This part joins the drone's camera gimbal to the deck above it. The deck is aluminium sheet, 2.66 mm thick, and too limp to take the gimbal's upright neck directly; your part goes between them and spreads the load.

Centre everything on the neck's axis. The deck has a 10.2 mm locating hole there, four M3 clearance holes at radius 20 mm (front, rear, left and right) and four more at ±10 mm sideways, ±4 mm fore and aft. The neck's top is 32 × 16 mm, with M3 threads under those last four, and it must end 5 mm below the deck. In a hard landing about 1 kN presses down, 33 mm ahead of the neck's axis, with up to 14 N m sideways. A cable grommet in the deck leaves you a radius of 30 mm. We make 150 machines a year, with one in each.

A thin deck on a 32 × 16 mm neck would bend at the neck's edges, so the part is a stiff disc that is wider than the neck. I turn it from aluminium bar, 50 mm across and 5 mm thick, which stays 5 mm inside the grommet's limit. A 10 mm pilot, 1.5 mm high, is turned in one piece with it and centres it in the deck's hole with 0.2 mm of play.

Four M3 threads at radius 20 mm hold the disc to the deck. The sideways 14 N m over their 40 mm spread is 350 N, which is modest for an M3 steel screw. The 1 kN acts 8 mm beyond the disc's front edge and pulls the rear screw with about 180 N. Four 3.2 mm holes let the neck's own screws pass through deck and disc together, so the neck pulls on the whole stack and not on the disc's threads.

The lower rim has a 1 mm chamfer.

CAD program (build123d, mm):

```python
"""Neck flange."""

import math
from build123d import *

M3 = 3
M3_CLEAR = 3.2
NECK_SCREWS = (10, 4)
FLANGE_D, FLANGE_T, FLANGE_SCREW_R, FLANGE_PILOT = 50, 5, 20, (10, 1.5)


def polar(radius, angle, across=0, origin=(0, 0)):
    """The point radius along a line at that angle, and across to its left."""
    c, s = math.cos(math.radians(angle)), math.sin(math.radians(angle))
    return (origin[0] + radius * c - across * s, origin[1] + radius * s + across * c)


def half_section(points):
    """The half section (radius, z) of a round piece."""
    with BuildSketch(Plane.XZ) as section:
        Polygon(*points, align=None)
    return section.sketch


SQUARE = (0, 90, 180, 270)
FLANGE_SCREWS = [polar(FLANGE_SCREW_R, a) for a in SQUARE]
NECK_HOLES = [(i * NECK_SCREWS[0], j * NECK_SCREWS[1]) for i in (-1, 1) for j in (-1, 1)]

r, pilot, rise = FLANGE_D / 2, FLANGE_PILOT[0] / 2, FLANGE_T + FLANGE_PILOT[1]
with BuildPart() as flange:
    revolve(half_section([(0, 0), (r - 1, 0), (r, 1), (r, FLANGE_T), (pilot, FLANGE_T), (pilot, rise - 0.4), (pilot - 0.4, rise), (0, rise)]), Axis.Z)
    with Locations(*FLANGE_SCREWS):
        Hole(M3 / 2)
    with Locations(*NECK_HOLES):
        Hole(M3_CLEAR / 2)

result = flange.part
```
